Six racks of microplates stand side by side on a benchtop machine. Each drops into a head that overhangs a beam, and a robot takes plates from below. Origin: plate centre, beam's top; y rearward.
- Rack foot, 130.8 x 88.6 mm outside, 1.2 mm sheet, stands at z 6 and goes in 38 mm, one way round only.
- Two 5 mm studs on its back, at x ±56 and z 12, reach y 49.1.
- Grippers on its sides, 42 mm wide, reach x ±70.7.
- Plates of 127.76 x 85.48 mm rise through, between robot fingers 60 mm wide that reach y ±48.5 and arms 33 mm wide that reach ±57.5.
- Each side holds two stacked air cylinders, 18 x 28 x 30 mm together, from x 81, and a lock, 16 x 28 x 18 mm, behind the stud. The cylinders move jaws up to 38 mm wide, beside and under the grippers; the lock's bolt, 5 x 9 mm, snaps over the stud.
- Two M8 x 1 sensors look forward from the back wall at x ±37, z 28: the right one at the plates, the left one at a flag on the rack. A third, 4 x 4 x 18 mm, lies in the underside at the left, y 38, and finds a plate's cut corner.
- An M12 x 1 release button stands on top, at x -91, y 82.
- Beam screws: M5, x ±72, y 76 and 118.
- Pitch 216 mm; load 65 N; wiped with ethanol; 360 a year.

At 360 a year the head is milled from 6061-T6 without tooling, and anodised.

The rack's pocket is 131.4 x 89.2 mm. That leaves 0.3 mm a side, and a 2.5 mm chamfer leads the foot in. A 1.2 mm ledge at z 6 stops it. The opening below, 129 x 86.8 mm, clears a rising plate by at least 0.6 mm a side, and a 1.2 mm chamfer funnels it in.

A front mouth 108 mm wide and a stepped recess at the back give the fingers and arms room. Grooves for the studs are cut at the back only, so a rack turned round stands with its studs on top of the head.

Cylinders, locks and tubes lie in pockets open downward, where a cutter reaches and the units go in. The 14 mm of metal above the cylinders takes the M4 threads that hold them. At 215 mm wide, neighbouring heads stand 1 mm apart.

The model, in CadQuery:

```python
"""Head."""

import cadquery as cq

BACK = 65
BEND_R = 2
PLATE_Y = -63
NEST_X, NEST_Y = 64.2, 43.1  # half of the ANSI/SLAS nest, 128.4 x 86.2
HEAD_X, HEAD_H, HEAD_FRONT, HEAD_BACK, MOUTH_X = 107.5, 44, -59, BACK - PLATE_Y, 54
SEAT, WALL_Y = 6, 50.5  # ledge under the rack; back wall
RACK_PLAY, RACK_LEAD_IN = 0.3, 2.5  # the rack's pocket and the chamfer round its mouth
THROAT_X, THROAT_Y, THROAT_R, LEAD_IN = NEST_X + RACK_PLAY, NEST_Y + RACK_PLAY, 2.2, 1.2  # funnels a rising plate
BAY_X = 81
BAY_Y = 23.5
CYLINDER_L = 18
CYLINDER_W = 28
SHELF_H = 12
CLAMP_H = 18
CYLINDER_SCREW_Y = 10
LOCK_X = 56
LOCK_Y = 80
LOCK_Z = 19.5
LOCK_H = 18
BOLT_H = 9
DUCT_X, DUCT_Y, DUCT_W, BUTTON_Y = 91, 102, 14, 82
HEAD_SCREWS = [(s * 72, y) for s in (1, -1) for y in (76, 118)]
SENSOR_X, SENSOR_Z = 37, 28  # the right sensor sees the plates, and the left one the flag of a seated rack
NOTCH_Y = 38
NOTCH_W = 4
CYLINDER_X = BAY_X + CYLINDER_L / 2
DUCT_H = SHELF_H + CLAMP_H
SHEET = 1.2
FLANGE_X = 47
POCKET_X, POCKET_Y, POCKET_R = (v + SHEET + RACK_PLAY for v in (NEST_X, NEST_Y, BEND_R))
COARSE = {2: 0.4, 2.5: 0.45, 3: 0.5, 4: 0.7, 5: 0.8, 6: 1}
CLEAR = {2.5: 2.9, 3: 3.4, 4: 4.5, 5: 5.5, 6: 6.6}
CAP = {2: 3.8, 2.5: 4.5, 3: 5.5, 4: 7, 5: 8.5, 6: 10}


def mirrored(*half):
    return [*half, *[(-x, *rest) for x, *rest in reversed(half) if x]]


def polygon(corners):
    """An outline; a third number rounds that corner."""
    points = [c[:2] for c in corners]
    shape = cq.Sketch().polygon([*points, points[0]])
    for x, y, r in (c for c in corners if len(c) > 2):
        shape = shape.vertices(cq.selectors.NearestToPointSelector((x, y, 0))).fillet(r).reset()
    return shape


def pad(corners, low, high):
    """Extrudes a list of corners from low to high."""
    return cq.Workplane("XY", origin=(0, 0, low)).placeSketch(polygon(corners)).extrude(high - low)


def box(x0, x1, y0, y1, low, high, r=0):
    body = (
        cq.Workplane("XY", origin=((x0 + x1) / 2, (y0 + y1) / 2, low))
        .rect(abs(x1 - x0), abs(y1 - y0))
        .extrude(high - low)
    )
    return body.edges("|Z").fillet(r) if r else body


def tap(places, z, d, depth):
    """A blind thread over its deeper core hole, upwards from z."""
    plane = cq.Workplane("XY", origin=(0, 0, z))
    thread = plane.pushPoints(places).circle(d / 2).extrude(depth)
    core = (
        cq.Workplane("XY", origin=(0, 0, z))
        .pushPoints(places)
        .circle((d - COARSE[d]) / 2)
        .extrude(depth + 3 * COARSE[d])
    )
    return thread.union(core)


def head_opening(x, y, r):
    return mirrored((MOUTH_X, HEAD_FRONT - 10), (MOUTH_X, -y, 2), (x, -y, r), (x, -BAY_Y), (BAY_X, -BAY_Y, 4.2), (BAY_X, BAY_Y, 4.2), (x, BAY_Y), (x, y, r),
                    (FLANGE_X - 1, y), (FLANGE_X - 1, WALL_Y, 4.2), (26, WALL_Y, 3), (22, -PLATE_Y, 12))


ceiling = LOCK_Z + LOCK_H / 2

head = (
    cq.Workplane("XY")
    .moveTo(-(HEAD_X - 20.5), HEAD_FRONT)
    .lineTo(HEAD_X - 20.5, HEAD_FRONT)
    .radiusArc((HEAD_X, 50), -300)
    .lineTo(HEAD_X, HEAD_BACK)
    .lineTo(-HEAD_X, HEAD_BACK)
    .lineTo(-HEAD_X, 50)
    .radiusArc((-(HEAD_X - 20.5), HEAD_FRONT), -300)
    .close()
    .extrude(HEAD_H)
    .edges("|Z")
    .edges("<Y")
    .fillet(9)
)
head = head.cut(pad(head_opening(THROAT_X, THROAT_Y, THROAT_R), 0, SEAT))
head = head.cut(pad(head_opening(POCKET_X, POCKET_Y, 4.2), SEAT, HEAD_H))
head = (
    head.edges("|Z")
    .edges(cq.selectors.BoxSelector((-MOUTH_X - 1, HEAD_FRONT - 0.01, -1), (MOUTH_X + 1, HEAD_FRONT + 0.01, HEAD_H + 1)))
    .fillet(3)
)
head = head.cut(
    cq.Workplane("XY", origin=(0, 0, SEAT))
    .rarray(2 * (NEST_X - BEND_R), 2 * (NEST_Y - BEND_R), 2, 2)
    .circle(8.4 / 2)
    .extrude(HEAD_H - SEAT)
)  # clear of the rack's bends
head = head.cut(box(-43, 43, 69, 116, 0, 36, 6.5))  # room for tubes and leads
head = head.cut(box(-DUCT_X, DUCT_X, DUCT_Y - 5, DUCT_Y + 7, 0, DUCT_H))
for s in (1, -1):
    head = head.cut(box(s * (DUCT_X - DUCT_W / 2), s * (DUCT_X + DUCT_W / 2), 0, DUCT_Y + 7, 0, DUCT_H, 4.2))
    head = head.cut(box(s * (BAY_X - 9), s * (BAY_X + CYLINDER_L + 0.2), -CYLINDER_W / 2 - 0.2, CYLINDER_W / 2 + 0.2, 0, DUCT_H, 4.2))
    head = head.cut(box(s * LOCK_X - 8.2, s * LOCK_X + 8.2, LOCK_Y - 14.2, LOCK_Y + 14.2, 0, ceiling, 4.2))
    head = head.cut(box(s * LOCK_X - 4.2, s * LOCK_X + 4.2, LOCK_Y, DUCT_Y, 0, ceiling))
    head = head.cut(box(s * LOCK_X - 3.2, s * LOCK_X + 3.2, NEST_Y - 5, LOCK_Y, 0, LOCK_Z + BOLT_H / 2 + 0.2))
    head = head.cut(box(s * LOCK_X - 4.3, s * LOCK_X + 4.3, NEST_Y - 6, WALL_Y, SEAT, HEAD_H, 4.2))  # the rack's stud goes down here
head = head.cut(box(-DUCT_X, -MOUTH_X, NOTCH_Y - NOTCH_W / 2 - 0.2, NOTCH_Y + NOTCH_W / 2 + 0.2, 0, NOTCH_W + 0.1))
head = head.cut(tap([(i * CYLINDER_X, j * CYLINDER_SCREW_Y) for i in (1, -1) for j in (1, -1)], DUCT_H, 4, 8.5))
head = head.cut(tap(HEAD_SCREWS, 0, 5, 12))

top = cq.Workplane("XY", origin=(0, 0, HEAD_H))
head = (
    head.copyWorkplane(top)
    .pushPoints([(s * LOCK_X, LOCK_Y) for s in (1, -1)])
    .cboreHole(CLEAR[3], CAP[3] + 1, 3.5, HEAD_H - ceiling)
)
head = head.copyWorkplane(top).pushPoints([(-DUCT_X, BUTTON_Y)]).hole(12, HEAD_H - DUCT_H)  # M12 x 1
head = head.cut(
    cq.Workplane("XZ", origin=(0, WALL_Y, 0))
    .pushPoints([(s * SENSOR_X, SENSOR_Z) for s in (1, -1)])
    .circle(8 / 2)
    .extrude(-25)
)  # M8 x 1

for z, way, x, y, r, lead in [(0, 1, THROAT_X, THROAT_Y, THROAT_R, LEAD_IN), (HEAD_H, -1, POCKET_X, POCKET_Y, POCKET_R, RACK_LEAD_IN)]:
    mouth = cq.Sketch().rect(2 * (x + lead), 2 * (y + lead)).vertices().fillet(r + lead).reset()
    face = cq.Plane(origin=(0, 0, z), xDir=(1, 0, 0), normal=(0, 0, way))
    head = head.cut(cq.Workplane(face).placeSketch(mouth).extrude(lead + 0.5, taper=45))

result = head
```
